The turning head of a welding robot has a cable hood that is open on top. Close it, with the cables already laid.

Datum: the turning axis; x forward, y left. The hood's rim runs round these circles (x, y, radius): (−70, −152, 12.5), (−70, 126, 12.5), (−140, 126, 12.5), (−184, 108, 29.5, hollow), (−192, 50, 24.5), (−78, −6, 148.5), (−146, −130, 20.5). M5 threads: (−98, −152), (−156, −140), (−206, −70), (−221, 0), (−205, 62), (−143, 128), (−80, 132). Beside the motor the hood's opening reaches forward to x = −64. Stay behind x = −65 and 75 mm from the axis, clear of tower and motor.

A 22 mm welding bundle rises through the cover near (−125, 85), and beside it the turn motor's 7 mm power cable, near (−102, 102), and its thinner encoder cable, near (−104, 71). A guard over it needs M4 threads at (−154, 80) and (−78, 80); a cable clamp needs them at (−105, −54) and (−105, −74). Spatter falls on it. 2,000 a year.

The bundle is in place before the cover, and its ends are far too long to thread through a hole. So the cover has a 48 × 54 mm window where the bundle rises, and a 26 mm slit from there to the front edge. It slides in sideways round the 22 mm bundle, while the motor's two cables are led through the slit one by one, and the guard then covers the window and the slit. A plain guard, which ends at y = 48 and x = −70, would leave part of the slit open to spatter, with cables below: a three-cornered hole, 34 mm along x and 21 mm along y, between the guard's end and the front edge. So the guard's designer is asked for a front foot that reaches forward to x = −65, with a flat tongue over the hole, to y = 24 and back to x = −102, cut clear of the motor at 76 mm radius. That guard slides in from the left, its tongue first, under the motor's two cables.

It is 2 mm DC01, cut by laser and painted. Seven screws hold it down, and it carries only light parts, so it needs no bends. Two millimetres hold fewer than three turns of an M4 thread, so the four M4 places are 6.7 mm holes for knurled rivet bushes.

The outline follows the rim. The front edge is straight at x = −65, with an arc of 76 mm radius round the motor. That straight edge ends 1 mm short of the hood's front wall. At x = −68 it would fall 4 mm short, and leave a slot for spatter on both sides of the motor. The model below lacks the guard, with its longer foot and tongue.

The part in OpenSCAD (millimetres):

```openscad
// Hood cover.

$fn = 192;

EPS = 0.01;

M4_CLIP_SPACING = 20;
M5_CLEARANCE = 5.5;

CLIP_BAND = 2;
WELD_CABLE = 22;

WELL = 150;
// The circles [x, y, r] that the hood's outline runs round; r is negative in a hollow corner
HOOD = [[-70, -152, 14], [-70, 126, 14], [-140, 126, 14], [-184, 108, -28], [-192, 50, 26], [-78, -6, 150], [-146, -130, 22]];
HOOD_SCREWS = [[-98, -152], [-156, -140], [-206, -70], [-221, 0], [-205, 62], [-143, 128], [-80, 132]];
SHEET = 2;
GUARD_AT = [-116, 80];
HOOD_SLIT = [[-106, 70, 13], [-62, 36, 13]];
RIVET_BUSH = 6.7;
GUARD_SCREWS = [[-38, 0], [38, 0]];
HOOD_CLAMP_SCREWS = [[0, -M4_CLIP_SPACING / 2], [0, M4_CLIP_SPACING / 2]];
HOOD_CLAMP_AT = [-124 + clip_reach(WELD_CABLE), -64];

// From a clip's screw to the middle of its bundle, along the clip's y.
function clip_reach(bundle) = bundle / 2 + CLIP_BAND + 6;

function shifted(spots, by) = [for (spot = spots) spot + by];

function turn(angle) = (angle % 360 + 360) % 360;

// The direction of the tangent from circle a to circle b
function way(a, b) =
    atan2(b.y - a.y, b.x - a.x) + asin((a[2] - b[2]) / norm([b.x - a.x, b.y - a.y]));

// The outline of arcs and tangents that runs anticlockwise round circles [x, y, r].
function contour(circles) =
    let (n = len(circles))
    [for (i = [0 : n - 1])
        let (
            c = circles[i],
            come = way(circles[(i + n - 1) % n], c),
            go = way(c, circles[(i + 1) % n]),
            sweep = c[2] > 0 ? turn(go - come) : -turn(come - go),
            steps = max(1, ceil($fn * abs(sweep) / 360))
        )
        for (k = [0 : steps])
            let (t = come + sweep * k / steps)
            [c.x + c[2] * sin(t), c.y - c[2] * cos(t)]
    ];

module oblong(u0, u1, v0, v1, r) {
    translate([u0 + r, v0 + r])
        offset(r = r)
            square([u1 - u0 - 2 * r, v1 - v0 - 2 * r]);
}

module slit(circles) {
    hull()
        for (c = circles)
            translate([c.x, c.y])
                circle(r = c[2]);
}

module holes(diameter, spots) {
    for (spot = spots)
        translate([spot.x, spot.y, -EPS])
            cylinder(d = diameter, h = SHEET + 2 * EPS);
}

RIVET_BUSHES_AT = concat(shifted(GUARD_SCREWS, GUARD_AT), shifted(HOOD_CLAMP_SCREWS, HOOD_CLAMP_AT));

outline = [for (c = HOOD) [c.x, c.y, c[2] - 1.5]];

difference() {
    linear_extrude(height = SHEET)
        difference() {
            polygon(contour(outline));
            // The front edge ends 1 mm short of the hood's front wall, so that only spatter finer than that can fall in beside the motor
            translate([-65, -200])
                square([65, 400]);
            circle(r = WELL / 2 + 1);
            // The hood's window
            oblong(-140, -92, 56, 110, 12);
            slit(HOOD_SLIT);
        }
    holes(M5_CLEARANCE, HOOD_SCREWS);
    holes(RIVET_BUSH, RIVET_BUSHES_AT);
}
```
